- This panel closes the back of a benchtop spin coater, carries its mains inlet, relay and liquid trap, and lets out about 20 W of heat.
- Datum: case centreline at bench level; x to the right seen from the front, z up.
- Rails: M3 at x −120, 0, 120, z 13 and 133. Side plates stand 250 mm apart; the deck's underside is at z 138.
- Snap-in inlet for 2 mm sheet: opening 27.5 × 47.5 mm at (−96, 92). M4 earth stud at (−96, 46).
- Relay: M3 at (−69, 80) and (−69, 120).
- Grommets for 2 mm sheet: 18 mm hole at (−45, 93), 12 mm at (0, 101.2). Both pass waste pipes.
- Trap, outside: M3 at x 69 and 101, z 35 and 58. Hexagons 12 mm across flats pass at (76.5, 47.5) and (93.5, 47.5), a 30 × 18 mm valve at (85, 72).
- Solvent may drip from the hoses. Yearly need: 100.

The inlet and both grommets are made for 2 mm sheet, which settles the thickness. The panel is laser-cut from 5052 aluminium, then brushed. It needs no bend and no tool.

- The outline is 249.4 × 130 mm: 0.3 mm clear of each side plate, with its top edge level with the deck's underside.
- Sixteen upright slots, 3 × 30 mm, open about 1,400 mm² for the warm air. They are too narrow for a finger to reach the mains wiring.
- The slots start at x 22.5, to the right of both waste pipes, so a drip from a hose tail falls beside them.
- The trap's fittings screw in through the panel. A 12 mm hexagon measures 13.9 mm over its corners, so their holes are 14.4 mm.
- The valve passes through a 31 × 19 mm window, 0.5 mm clear all round, and seats on the trap itself.
- Rail, trap and relay screws have 3.4 mm holes, the earth stud 4.5 mm.

The model, in FreeCAD:

```python
"""Rear panel, drawn flat: x as in the brief, y the height above the bench, z from the outer face into the case."""

import math
import FreeCAD as App
import Part
from FreeCAD import Vector

SIDES = (-1, 1)
CLEAR = {3: 3.4, 4: 4.5}  # clearance holes
CORNER_R = 0.5
CASE_W = 258
SIDE_T = 4
INNER_W = CASE_W - 2 * SIDE_T
SHEET_W = INNER_W - 0.6
PANEL_T = 2
PANEL_H = 130
PANEL_SCREW_X = (-120, 0, 120)
DECK_Z = 139
DECK_T = 1
DECK_UNDER = DECK_Z - DECK_T
REAR_Y = 256  # outside of the rear panel
REAR_Z = DECK_UNDER - PANEL_H
RAIL = 10
REAR_VENTS = [(x, 106) for x in range(24, 115, 6)]  # the warm air leaves here
VENT_L, REAR_VENT_W = 30, 3
AXIS_Y = 147
DRAIN_X = -45
BLOCK_BACK = 40
PIPE_D = 14
PIPE_Z = 98
PIPE_FALL = 3
PIPE_THREAD = 20
PIPE_SEAT_L = 8
WEEP_D = 8
WEEP_Z = 108.5
WEEP_FALL = 5
WEEP_SEAT_L = 6
GROMMET_WALL = 2
HOUSING_D = 50
INLET_AT = (-96, 92)
INLET_CUT = (27.5, 47.5)
INLET_CUT_R = 1
EARTH_AT = (-96, 46)
RELAY_AT = (-69, 100)
RELAY_SCREWS = (-20, 20)
TRAP_AT = (85, 29)
TRAP_SCREWS = [(s * 16, z) for z in (6, 29) for s in SIDES]
TRAP_PORTS, PORT_HOLE = [(s * 8.5, 18.5) for s in SIDES], 14.4  # where the trap's two fittings pass, measured from TRAP_AT
VALVE_Z = 43
VALVE_W = 30
VALVE_H = 18
VALVE_GAP = 0.5
DRAIN = Vector(DRAIN_X, AXIS_Y + BLOCK_BACK - PIPE_SEAT_L - PIPE_THREAD, PIPE_Z)
WEEP = Vector(0,
              AXIS_Y + HOUSING_D / 2 - WEEP_SEAT_L * math.cos(math.radians(WEEP_FALL)),
              WEEP_Z + WEEP_SEAT_L * math.sin(math.radians(WEEP_FALL)))
GROMMETS = {d: (start.x, start.z - (REAR_Y - PANEL_T / 2 - start.y) * math.tan(math.radians(fall)))  # by the pipe's diameter
            for d, start, fall in ((PIPE_D, DRAIN, PIPE_FALL), (WEEP_D, WEEP, WEEP_FALL))}


def circle(at, r):
    return Part.Wire([Part.makeCircle(r, Vector(at[0], at[1], 0))])


def rounded_rectangle(at, w, h, r):
    x, y = w / 2 - r, h / 2 - r
    arcs = [Part.makeCircle(r, Vector(at[0] + cx, at[1] + cy, 0), Vector(0, 0, 1), start, start + 90)
            for cx, cy, start in ((x, y, 0), (-x, y, 90), (-x, -y, 180), (x, -y, 270))]
    edges = []
    for i, arc in enumerate(arcs):
        following = arcs[(i + 1) % 4]
        edges += [arc, Part.makeLine(arc.Vertexes[-1].Point, following.Vertexes[0].Point)]
    return Part.Wire(edges)


def upright_slot(at, length, w):
    x, y = at
    r = w / 2
    s = length / 2 - r
    return Part.Wire([
        Part.makeLine(Vector(x + r, y - s, 0), Vector(x + r, y + s, 0)),
        Part.Arc(Vector(x + r, y + s, 0), Vector(x, y + s + r, 0), Vector(x - r, y + s, 0)).toShape(),
        Part.makeLine(Vector(x - r, y + s, 0), Vector(x - r, y - s, 0)),
        Part.Arc(Vector(x - r, y - s, 0), Vector(x, y - s - r, 0), Vector(x + r, y - s, 0)).toShape(),
    ])


def panel_screws(low):
    return [(x, low + v) for x in PANEL_SCREW_X for v in (RAIL / 2, PANEL_H - RAIL / 2)]


def panel_blank(low):
    """The outline of a panel with its six screw holes; low is its lower edge."""
    outline = rounded_rectangle((0, low + PANEL_H / 2), SHEET_W, PANEL_H, CORNER_R)
    return [outline] + [circle(at, CLEAR[3] / 2) for at in panel_screws(low)]


wires = panel_blank(REAR_Z)
wires.append(rounded_rectangle(INLET_AT, *INLET_CUT, INLET_CUT_R))
wires.append(circle(EARTH_AT, CLEAR[4] / 2))
for pipe, at in GROMMETS.items():
    wires.append(circle(at, pipe / 2 + GROMMET_WALL))
trap_x, trap_z = TRAP_AT
for x, z in TRAP_PORTS:
    wires.append(circle((trap_x + x, trap_z + z), PORT_HOLE / 2))  # passes a fitting's hexagon
for x, z in TRAP_SCREWS:
    wires.append(circle((trap_x + x, trap_z + z), CLEAR[3] / 2))
wires.append(rounded_rectangle((trap_x, trap_z + VALVE_Z),
                               VALVE_W + 2 * VALVE_GAP, VALVE_H + 2 * VALVE_GAP, CORNER_R))
for z in RELAY_SCREWS:
    wires.append(circle((RELAY_AT[0], RELAY_AT[1] + z), CLEAR[3] / 2))
for at in REAR_VENTS:
    wires.append(upright_slot(at, VENT_L, REAR_VENT_W))

panel = Part.makeFace(wires, "Part::FaceMakerBullseye").extrude(Vector(0, 0, PANEL_T))

result = panel
Part.show(result)
```
